Four of these hold a quadcopter's battery down on its floor, so that it neither rattles nor lifts when the aircraft bounces on landing; at 3 g the 2.49 kg pack, whose middle lies 10 mm behind the aircraft's centre, pushes with about 22 N on each rear one and 15 N on each front one. The pack slides in from the rear under a flat metal plate whose underside is 24.8 mm above the pack's top, and some packs are 2 mm higher. The places are 58 mm ahead of and behind the aircraft's centre and 30 mm to each side of it; with four to an aircraft, 4,000 are needed a year, for use in damp air and frost.

A strap would need a hand inside the bay, while a block of foam works by itself as the pack slides in. The block is 27.8 mm high in a room of 24.8 mm, so a normal pack squeezes it by 3 mm and a high one by 5 mm.

A square block would catch the pack's front edge. The rear lower corner is therefore cut to a ramp, 12 mm long and 8 mm high. Its lip stands 5 mm above a normal pack and 3 mm above a high one, so both run in under it. Rounded corners at the bottom keep the foam from tearing.

The pad is 26 mm long, and its side view is cut by laser from 12 mm sheet, which gives the ramp without a mould. The flat top takes adhesive. The foam's grade must still be tested against the 22 N on a rear pad.

The model, in FreeCAD:

```python
"""Roof pad, drawn on its side: x runs to the aircraft's rear, y up, and z across the pad; y = 0 is the top, which is stuck to the plate."""

import FreeCAD as App
import Part
from FreeCAD import Vector

WALL = 2
FLOOR_Z = 361
BATTERY = (200, 90, 62)  # the bay takes packs 5 longer or shorter, and 2 wider or higher
TRAY_Z = 316
TRAY_WALL = 2.2
ROOF_PAD = (26, 12)
ROOF_RAMP = (12, 8)
ROOF_SQUEEZE = 3
LINK_T = 2
FRAME_POST = (7, 40)
LINK_Z = FLOOR_Z + WALL
LINK_TOP = LINK_Z + LINK_T
FRAME_Z = LINK_TOP + FRAME_POST[1]
BATTERY_Z = TRAY_Z + TRAY_WALL
BATTERY_TOP = BATTERY_Z + BATTERY[2]

half, high = ROOF_PAD[0] / 2, FRAME_Z - BATTERY_TOP + ROOF_SQUEEZE
points = [
    Vector(-half, -high, 0),
    Vector(half - ROOF_RAMP[0], -high, 0),
    Vector(half, ROOF_RAMP[1] - high, 0),
    Vector(half, 0, 0),
    Vector(-half, 0, 0),
]
pad = Part.Face(Part.makePolygon(points + points[:1])).extrude(Vector(0, 0, ROOF_PAD[1]))

for p, r in zip(points, [2, 4, 2]):
    middle = p + Vector(0, 0, ROOF_PAD[1] / 2)
    pad = pad.makeFillet(r, [e for e in pad.Edges if e.CenterOfMass.distanceToPoint(middle) < 1e-4])

result = pad
Part.show(result)
```
